- Insulates one side of a wound stator tooth from its coil, and that coil from the next one, which may belong to another phase.
- Datum: the foot of the tooth's flank, at the yoke. The flank is 10 mm high and 60 mm long.
- The yoke's floor runs 12.0 mm from the flank to the slot's middle plane, which leans 15° to the flank.
- At the other end of the flank the tooth's tip stands out 6.6 mm.
- An insulator at each end of the tooth continues the flank straight for 2.75 mm.
- The coil is machine-wound from 1.25 mm wire after the liner is in. The slot must be open then and covered afterwards.
- Up to about 340 V in pulses; about 130 °C; varnished in place.
- 288,000 a year.

Thin film leaves the slot to the copper, so the liner is 0.25 mm PET, cut on a steel-rule die and folded hot over a form. A moulded liner would need thicker walls.

It is a channel round the flank. One flap of 7 mm covers the 6.6 mm tip. The other runs 11.7 mm along the yoke and stops 0.3 mm short of the slot's middle. From there a 10 mm skirt turns back at 15°, along the middle plane. It is held open while the tooth is wound, then closes over the coil and parts it from its neighbour.

The liner is 65 mm long, so it stands 2.5 mm past the steel at each end for creepage, still on the straight part of the insulators. PET is usually rated near 130 °C. That leaves no margin at the hottest estimate and has to be tested.

The part in CadQuery (millimetres):

```python
"""Slot liner. A channel of film on one flank of a tooth; its web lies on x = 0. The origin is at the tip's end of the flank, halfway along its length; the datum at the yoke is y = 10. Its skirt, held open for winding, closes over the coil and parts it from the next phase."""

from math import cos, radians, sin, tan
import cadquery as cq

TEETH = 12
SHEET = 0.5
SHEETS = 120
STACK = SHEET * SHEETS
TIP_Y = 61
YOKE_Y = 71
FILM, FILM_R, YOKE_FLAP, TIP_FLAP, SKIRT = 0.25, 0.3, 11.7, 7, 10
LINER_OUT = 2.5
LINER_L = STACK + 2 * LINER_OUT


def polar(r, angle):
    return r * cos(radians(angle)), r * sin(radians(angle))


lean = 90 - 180 / TEETH
depth, (back, down) = YOKE_Y - TIP_Y, polar(SKIRT, lean)
across, up = polar(FILM, lean + 90)

outer = [(TIP_FLAP, 0), (0, 0), (0, depth), (YOKE_FLAP, depth), (YOKE_FLAP - back, depth - down)]
inner = [
    (TIP_FLAP, FILM),
    (FILM, FILM),
    (FILM, depth - FILM),
    (YOKE_FLAP - FILM / tan(radians(lean / 2)), depth - FILM),
    (YOKE_FLAP - back + across, depth - down + up),
]

liner = cq.Workplane("XY").polyline(outer + inner[::-1]).close().extrude(LINER_L / 2, both=True)

# The film's bends
for corners, radius in ((outer[1:4], FILM_R + FILM), (inner[1:4], FILM_R)):
    bends = [liner.edges("|Z").edges(cq.selectors.NearestToPointSelector((x, y, 0))).val() for x, y in corners]
    liner = liner.newObject(bends).fillet(radius)

result = liner
```
